A drone's arm folds by hand about a vertical 6 h11 stainless pin. The pin passes two aluminium lugs, each 9 mm thick, 30 mm apart inside and 48 mm outside, and a 27.8 mm high aluminium knuckle between them; all are bored 8 mm. Design the bearing for the pin, one at each end of the knuckle and one in each lug. It must also keep the aluminium faces from rubbing. Pin head and clip stand 50.4 mm apart. While the joint is unlocked, the hanging arm exerts about 8 N m across the pin, or some 400 N on each bearing in the knuckle; in flight a separate lock takes the load. Dust and dew get in, and nobody will oil it. The yearly need is 960.

Slow swings, dirt and no oil call for a plain bearing, and a flange lets the same piece carry thrust. I turn it from phosphor bronze, which runs well on a stainless pin.

The body is 8 mm long, so it stays inside the 9 mm lug. Its 8.04 mm outside is a press fit in the 8 mm bore, with a tapered lead to start it straight. The bore is reamed to 6.05 mm because pressing closes it slightly, and the pin must still turn. At 400 N the pressure is about 400 / (6 x 8) = 8 MPa, low for bronze.

The flange is 12 mm across and 1 mm thick. Two of them bring the knuckle to 29.8 mm, which leaves 0.2 mm of play between the lugs. Two more bring the outside to 50 mm, within the 50.4 mm between head and clip. One shape therefore serves all four places in a hinge.

The model, in build123d:

```python
"""Fold bush. Pressed into holes that are reamed in line; the knuckle's pair are its thrust faces."""

from build123d import *

BUSH_SEAT = 8
BUSH_PRESS = 0.04
BUSH_L = 8
BUSH_FLANGE = (12, 1)
BUSH_BORE = 6.05  # as reamed; it closes when the bush is pressed in


def outline(plane, points):
    """A closed outline of straight lines, facing as its plane does."""
    turning = sum(a[0] * b[1] - b[0] * a[1] for a, b in zip(points, [*points[1:], points[0]]))
    with BuildSketch(plane) as sketch:
        Polygon(*(points if turning > 0 else points[::-1]), align=None)
    return sketch.sketch


BUSH_PROFILE = [(BUSH_SEAT / 2 - 0.3, -BUSH_L), ((BUSH_SEAT + BUSH_PRESS) / 2, 0.8 - BUSH_L), ((BUSH_SEAT + BUSH_PRESS) / 2, 0), (BUSH_FLANGE[0] / 2, 0), (BUSH_FLANGE[0] / 2, BUSH_FLANGE[1])]

with BuildPart() as bush:
    revolve(outline(Plane.XZ, [*BUSH_PROFILE, (BUSH_BORE / 2, BUSH_FLANGE[1]), (BUSH_BORE / 2, -BUSH_L)]), Axis.Z)

result = bush.part
```
